The plastic covers of a robot are screwed on from outside, low down, where they pass its chassis plate. This block stays on the chassis and gives each of those screws a hold.

Datum: the line where the cover's inner face meets the chassis's top; y runs inward from it.

- Chassis: aluminium, 4.76 mm thick, with two clearance holes for M4 at 15 mm inward, 7.5 mm to each side. Its underside can be reached.
- Cover: ABS, 3 mm thick, leaning inward 1.5° as it rises. Its M4 screw enters square to the wall, 5 mm above the chassis.
- The cover is taken off often, and must come back to the same place.
- It bears hand forces only.
- Quantity: 800 a year.

Repeated use calls for metal threads, and the shape is simple enough for bar stock. I saw the block from 6061-T6, 26 mm wide, 24 mm deep and 10 mm high, then drill and tap it.

The face toward the cover is cut at 1.5°, so the wall lies flat on it and isn't bent when the screw is tightened. The screw's M4 hole runs square to that face, at half height, right through the block, so that chips can leave at the back. Only its first 12 mm are tapped: an M4 x 12 screw through the 3 mm wall uses 9 mm of them, and 24 mm would be six diameters, deeper than common M4 taps reach. The program draws the whole hole at 4 mm; behind the thread it can stay at the 3.3 mm of the tapping drill.

Two upright M4 threads, 15 mm apart, take screws from below the chassis. Two of them also stop the block from turning. They pass the cover screw's hole with at least 3.5 mm of metal between, so no screw meets another.

The part in build123d (millimetres):

```python
"""Cover block."""

import math
from build123d import *

sin = lambda a: math.sin(math.radians(a))
cos = lambda a: math.cos(math.radians(a))
tan = lambda a: math.tan(math.radians(a))
DOWN = (Align.CENTER, Align.CENTER, Align.MAX)
X = Vector(1, 0, 0)
Z = Vector(0, 0, 1)
LEAN = 1.5
LUG_L = 24
LUG_H = 10
MOUNT_W = 26
MOUNT_HOLES = ((-7.5, 15), (7.5, 15))


def at(point, normal=Z, across=None):
    """The place at `point` whose z is `normal`."""
    return Plane(origin=Vector(point), x_dir=across, z_dir=normal).location


def holes(d, depth, points, normal=Z):
    """Holes in the part being built, from each point against `normal`."""
    with Locations(*[at(p, normal) for p in points]):
        Cylinder(d / 2, depth, align=DOWN, mode=Mode.SUBTRACT)


MOUNT_FACE = Plane((0, LUG_H / 2 * tan(LEAN), LUG_H / 2), X, (0, -cos(LEAN), sin(LEAN)))
LUG_SECTION = [(0, 0), (LUG_L, 0), (LUG_L, LUG_H), (LUG_H * tan(LEAN), LUG_H)]


def bevelled_block(width):
    with BuildPart() as block:
        with BuildSketch(Plane.YZ):
            Polygon(*LUG_SECTION, align=None)
        extrude(amount=width / 2, both=True)
    return block.part


with BuildPart() as block:
    add(bevelled_block(MOUNT_W))
    holes(4, LUG_H, [(x, y, LUG_H) for x, y in MOUNT_HOLES])
    holes(4, LUG_L + 1, [MOUNT_FACE.origin], MOUNT_FACE.z_dir)

result = block.part
```
